Between a robot's forearm and the gear that rolls it we want a plate, so that the forearm can be taken off without opening the gear's seal.

Zero is the gear's output face. On that side: a pilot 45 mm across and 3 mm high, twelve M3 threads on a 56 mm circle, a 3 mm pin at 28 mm radius, and an O-ring that needs flat metal out to 67 mm. A plastic cable tube, 19 mm outside with a 38 mm collar that ends 5 mm above zero, is to be pressed in centrally. The gear's fixed housing ends 1.5 mm below zero.

On the other side the forearm's foot is 105 mm across, with a 68 mm bore to centre it, eight M4 screws on 97 mm, which reach 7 mm into your part, and a 3 mm pin at 41.5 mm, opposite the first. By angle, each pin lies midway between two screws of its side. An O-ring in the mouth of the forearm's bore keeps the mist out and needs flat metal on your part out to 72 mm. A 4 mm key at the rim, on the first pin's side, zeroes the axis.

It carries 167 N m of bending and 34 N m of roll torque at peak, in coolant mist. Quantity: 300 a year.

All its faces are round and must run true to each other, so I turn it from a sawn disc of 6061-T6. The key's notch and all holes but the one for the forearm's pin are cut from the gear's side. Painted, it stands the coolant mist.

The disc is 105 mm across, flush with the forearm, and 11 mm thick. That leaves 4.9 mm of full bore beyond the collar's recess to hold the cable tube, made 0.08 mm tight. It also gives the M4 screws full thread for their 7 mm. At the bending peak the worst screw sees at most 4 × 167 / (8 × 0.097) = 860 N, which an M4 bears well.

The forearm is centred by a spigot of 67.96 mm, 3 mm high. It is hollow to 63 mm, so the heads of the gear's M3 screws, which reach out to 61.5 mm, sit inside it under the forearm. The forearm's own screws lie outside on 97 mm. Taking them out frees the forearm, while the gear's screws and its O-ring stay tight.

CAD program (build123d, mm):

```python
"""Roll flange."""

import math
from collections import namedtuple
from build123d import *

PLAY = 0.04
GRIP = 0.02
LEAD_IN = 0.5
PITCH = {2.5: 0.45, 3: 0.5, 4: 0.7, 5: 0.8, 6: 1.0, 8: 1.25, 10: 1.5}
CLEAR = {2.5: 2.9, 3: 3.4, 4: 4.5, 5: 5.5, 6: 6.6, 8: 9}
DOWEL_SUNK = 7
Ring = namedtuple("Ring", "circle count m length")  # a circle of screws
Reducer = namedtuple("Reducer", "size d flange height hub pilot boss boss_height shaft bore cam seal ring seat fixing output")
LARGE = Reducer(32, 142, 26, 45, 115, 85, 120, 8, 45, 36, 81, 8, 108, 17, Ring(132, 12, 5, 35), Ring(100, 16, 5, 25))
MEDIUM = Reducer(25, 110, 22, 39, 90, 60, 92, 7, 38, 29, 63, 7, 83, 15, Ring(102, 12, 4, 30), Ring(77, 16, 4, 20))
SMALL = Reducer(20, 90, 19, 34, 72, 45, 72, 6, 30, 21, 50, 6, 63, 12, Ring(84, 12, 3, 25), Ring(56, 12, 3, 16))
FLAT = Reducer(17, 80, 9, 22, 64, 22, 62, 0, 16, 12, 42, 6, 39, 12, Ring(74, 8, 3, 20), Ring(31, 6, 4, 16))
GUIDE_TUBES = {LARGE: (33, 29), MEDIUM: (26, 22), SMALL: (19, 16), FLAT: (11, 9.4)}  # take the cables through: outside, bore
PILOT_HEIGHT = 3
COLLAR = 2
GUIDE_GRIP = 0.08
FLANGE_SCREWS = Ring(50, 8, 3, 12)
NOTCH_WIDTH, NOTCH_LENGTH = 4, 5
BOND = 0.1
FORE_SOCKET_FOOT = 105
ROLL_WEB = 11
ROLL_SPIGOT = 68
ROLL_WELL = 63
ROLL_DOWEL = (-41.5, 0)
ROLL_SCREWS = Ring(97, 8, 4, 12)
X = Vector(1, 0, 0)


def outline(corners, plane=Plane.XY):
    """A sketch through corners (u, v), or (u, v, radius) where they are rounded."""
    with BuildSketch(plane) as sketch:
        with BuildLine():
            Polyline(*[c[:2] for c in corners], close=True)
        make_face()
        for corner in corners:
            if len(corner) == 3:
                fillet(sketch.vertices().sort_by_distance(corner[:2])[0], corner[2])
    return sketch.sketch


def spin(profile, at=Plane.XY, mode=Mode.ADD):
    """Revolves a profile of (radius, height) about the plane's Z."""
    revolve(outline(profile, Plane(at.origin, at.x_dir, -at.y_dir)), Axis(at.origin, at.z_dir), mode=mode)


def polar(radius, angle, middle=(0, 0)):
    return middle[0] + radius * math.cos(math.radians(angle)), middle[1] + radius * math.sin(math.radians(angle))


def around(ring, start=None, middle=(0, 0)):
    start = 180 / ring.count if start is None else start
    return [polar(ring.circle / 2, start + 360 * k / ring.count, middle) for k in range(ring.count)]


def turned_over(plane):
    return Plane(plane.origin, plane.x_dir, -plane.z_dir)


Holes = namedtuple("Holes", "plane spots d depth thread mouth reamed through", defaults=(None, None, False, False))


def tapped_through(plane, spots, m, depth):
    return Holes(plane, spots, round(m - PITCH[m], 2), depth, (m, depth), through=True)


def clearance(plane, spots, m, depth, mouth=None):
    return Holes(plane, spots, CLEAR[m], depth, None, mouth, through=True)


def drill(*groups):
    cutters = []
    for h in groups:
        r = h.d / 2
        wall = [(h.thread[0] / 2, 0), (h.thread[0] / 2, -h.thread[1]), (r, -h.thread[1])] if h.thread else [(r, 0)]
        if h.mouth:
            R, sunk = h.mouth[0] / 2, h.mouth[1]
            shank = wall[0][0]
            wall = [(R, 2), (R, -sunk), (shank, -sunk if sunk else shank - R), *wall[1:]]
        floor = [(r, -h.depth), (0, -h.depth - (0 if h.through else 0.6 * r))]
        if h.through and h.thread:
            wall, floor = wall[:-1], floor[1:]
        with BuildPart(mode=Mode.PRIVATE) as cutter:
            spin([(0, wall[0][1]), *wall, *floor])
        cutters += [cutter.part.moved(h.plane.location * Pos(*spot)) for spot in h.spots]
    add(cutters, mode=Mode.SUBTRACT)


def bore_wall(steps):
    """The wall of a stepped bore, with a lead-in at each mouth."""
    wall, top = [], 0
    for d, depth in steps:
        wall += [(d / 2 + LEAD_IN, -top), (d / 2, -top - LEAD_IN), (d / 2, -depth)]
        top = depth
    return wall


def dowel_of(unit):
    return 4 if unit.size > 20 else 3


def output_dowel(unit):
    return (FLANGE_SCREWS if unit == FLAT else unit.output).circle / 2, 0


def dowel_seat(plane, spot, d):
    """The dowel is pressed in here, and slides into its mate."""
    return Holes(plane, [spot], d - GRIP, DOWEL_SUNK + 1, reamed=True)


def output_dowel_seat(unit, mount):
    return dowel_seat(turned_over(mount), output_dowel(unit), dowel_of(unit))


def collar_of(unit):
    return unit.shaft + 8 if unit != FLAT else unit.bore + 4


def way_of(unit):
    """A link's bore for the guide tube: the acetal ones are pressed in, the wrist's aluminium one is bonded."""
    return GUIDE_TUBES[unit][0] + (BOND if unit == FLAT else -GUIDE_GRIP)


def output_steps(unit, web):
    """Recess for a reducer's output pilot and the guide tube's collar, and the tube's seat."""
    return [(unit.pilot, PILOT_HEIGHT + 0.5), (collar_of(unit) + 0.4, PILOT_HEIGHT + COLLAR + 0.1), (way_of(unit), web)]


def output_holes(unit, mount, web):
    return clearance(turned_over(mount), around(unit.output), unit.output.m, web)


Notch = namedtuple("Notch", "plane inner outer depth")


def notch(face, toward, inner, outer, depth=NOTCH_LENGTH):
    return Notch(Plane(face.origin, toward, face.z_dir), inner, outer + NOTCH_WIDTH, depth)


def mill_notches(*notches):
    for n in notches:
        with BuildSketch(n.plane) as slot:
            with Locations(((n.inner + n.outer) / 2, 0)):
                SlotOverall(n.outer - n.inner, NOTCH_WIDTH)
        extrude(slot.sketch, -n.depth, mode=Mode.SUBTRACT)


FLOOR = turned_over(Plane.XY)


def recess_profile(steps):
    """The same recess as a bore's, for a turned piece that stands on z = 0: from the inside out."""
    return [(r, -z) for r, z in reversed(bore_wall(steps))]


ROLL_JOINT = Plane.XY.offset(ROLL_WEB)
FORE_R = FORE_SOCKET_FOOT / 2
ROLL_PILOT = (ROLL_SPIGOT - PLAY) / 2
ROLL_PROFILE = [(way_of(SMALL) / 2, ROLL_WEB - LEAD_IN), *recess_profile(output_steps(SMALL, ROLL_WEB))[1:],
                (FORE_R - 1, 0), (FORE_R, 1), (FORE_R, ROLL_WEB), (ROLL_PILOT, ROLL_WEB),
                (ROLL_PILOT, ROLL_WEB + PILOT_HEIGHT - LEAD_IN), (ROLL_PILOT - LEAD_IN, ROLL_WEB + PILOT_HEIGHT),
                (ROLL_WELL / 2, ROLL_WEB + PILOT_HEIGHT), (ROLL_WELL / 2, ROLL_WEB), (way_of(SMALL) / 2 + LEAD_IN, ROLL_WEB)]
ROLL_HOLES = {"output": output_holes(SMALL, Plane.XY, ROLL_WEB), "output dowel": output_dowel_seat(SMALL, Plane.XY),
              "forearm": tapped_through(FLOOR, around(ROLL_SCREWS), ROLL_SCREWS.m, ROLL_WEB),
              "forearm dowel": dowel_seat(ROLL_JOINT, ROLL_DOWEL, dowel_of(SMALL))}
ROLL_NOTCH = notch(FLOOR, X, FORE_R - 3, FORE_R)

with BuildPart() as flange:
    spin(ROLL_PROFILE)
    mill_notches(ROLL_NOTCH)
    drill(*ROLL_HOLES.values())

result = flange.part
```
